Please design the piece that joins a spinning hollow spindle to a fixed suction hose. Zero is the underside of the motor plate, on the spin axis.

The spindle's end is 4 in diameter with a 2.6 bore. It comes down to -4 and turns at up to 10,000 rpm. Its seal is chosen: a lip seal 4 x 10 x 4. The plate has a 14 mm bore to centre on, and two M3 threads, 5 deep, at (±22, 0). A circlip turns with the spindle at +2.3, so stay below it.

The hose fitting has an M5 stud 4.5 long with a 2.5 bore, seals on a washer 10 in diameter and 1 thick, and points to the rear (+y). The case floor lies at -15. For service the piece drops out through a 58 x 22 opening in that floor, from which a slot 12 wide runs on to y = 35 for the fitting. Suction is 55 kPa. Solvent and resist sometimes come down the spindle and must be carried on, not collected. We build 150 a year.

Liquid must not settle here, so the passage is a plain elbow. Below the seal a 7 mm throat ends in the drill's own cone, and the cone runs straight into the hose port. A little does stay there: the fitting's bore starts 0.85 mm above the port's floor, which holds back about 0.015 ml, a third of a drop. It lies below the bore, so it does not narrow the passage.

I mill it from 6061 flat bar and anodise it. The body is 54 x 18 x 12, which leaves 3 mm to the floor and 2 mm all round in the opening. The 12 mm height also gives the fitting's 10 mm washer a full face.

A spigot of 13.95 mm, 1.5 high, centres it in the plate and stops 0.8 mm short of the circlip. The seal's 10 mm seat is cut in the same set-up as the spigot, so the lip runs true to the spindle. The M5 port is drilled 1 mm past the axis. Two M3 cap screws sit in counterbores 4 deep, with 8 mm of metal under their heads.

CAD program (OpenSCAD, mm):

```openscad
// Vacuum block. A plain elbow: the air sweeps what runs down the spindle on into the suction hose.

$fn = 96;
eps = 0.01;

EDGE_BREAK = 0.3;
PITCH = 0.8;  // of the barb's M5 thread
TAP_LEAD = 2.5;  // in pitches: the tap's unfinished turns
M3_CLEAR = 3.4;
PLATE_BORE = 14;  // centres the vacuum block
BLOCK_W = 18;
BLOCK_L = 54;
BLOCK_H = 12;
BLOCK_CORNER = 3;
BLOCK_SPIGOT_H = 1.5;
PILOT_PLAY = 0.05;
BLOCK_SCREWS = [[-22, 0], [22, 0]];
BLOCK_GRIP = 8;
BLOCK_COUNTERBORE = 6.5;
THROAT_D = 7;
THROAT_DEPTH = 5.5;
THROAT_CONE = 118;  // the drill's point is a funnel into the port
PORT_DEPTH = 6.5;
PORT_PAST = 1;
SEAL_D = 10;
SEAL_W = 4;
BARB_THREAD = 5;
BARB_THREAD_L = 4.5;
PORT_TAPPED = BARB_THREAD_L + TAP_LEAD * PITCH;  // what screws in, and the tap's lead

// What drill and tap take out, from the face downward.
module blind_thread(size, depth, drilled) {
    translate([0, 0, -depth])
        cylinder(d = size, h = depth + eps);
    translate([0, 0, -drilled])
        cylinder(d = size - PITCH, h = drilled + eps);
}

module funnel() {
    throat = THROAT_D / 2;
    rotate_extrude()
        polygon([
            [0, 0],
            [0, -THROAT_DEPTH - throat / tan(THROAT_CONE / 2)],
            [throat, -THROAT_DEPTH],
            [throat, 0]
        ]);
}

module spigot() {
    r = (PLATE_BORE - PILOT_PLAY) / 2;
    rotate_extrude()
        polygon([
            [0, -eps],
            [r, -eps],
            [r, BLOCK_SPIGOT_H - EDGE_BREAK],
            [r - EDGE_BREAK, BLOCK_SPIGOT_H],
            [0, BLOCK_SPIGOT_H]
        ]);
}

// Seat of the seal, with its broken edge.
module seal_seat() {
    translate([0, 0, BLOCK_SPIGOT_H - SEAL_W])
        cylinder(d = SEAL_D, h = SEAL_W + eps);
    translate([0, 0, BLOCK_SPIGOT_H - EDGE_BREAK])
        cylinder(r1 = SEAL_D / 2, r2 = SEAL_D / 2 + EDGE_BREAK + eps, h = EDGE_BREAK + eps);
}

// Screw hole, counterbored from below.
module screw_hole() {
    translate([0, 0, -BLOCK_H - eps]) {
        cylinder(d = M3_CLEAR, h = BLOCK_H + 2 * eps);
        cylinder(d = BLOCK_COUNTERBORE, h = BLOCK_H - BLOCK_GRIP + eps);
    }
}

difference() {
    union() {
        translate([0, 0, -BLOCK_H])
            linear_extrude(BLOCK_H)
                offset(r = BLOCK_CORNER)
                    square([BLOCK_L - 2 * BLOCK_CORNER, BLOCK_W - 2 * BLOCK_CORNER], center = true);
        spigot();
    }
    seal_seat();
    funnel();
    for (p = BLOCK_SCREWS)
        translate(p) screw_hole();
    translate([0, BLOCK_W / 2, -PORT_DEPTH])
        rotate([-90, 0, 0])
            blind_thread(BARB_THREAD, PORT_TAPPED, BLOCK_W / 2 + PORT_PAST);
}
```
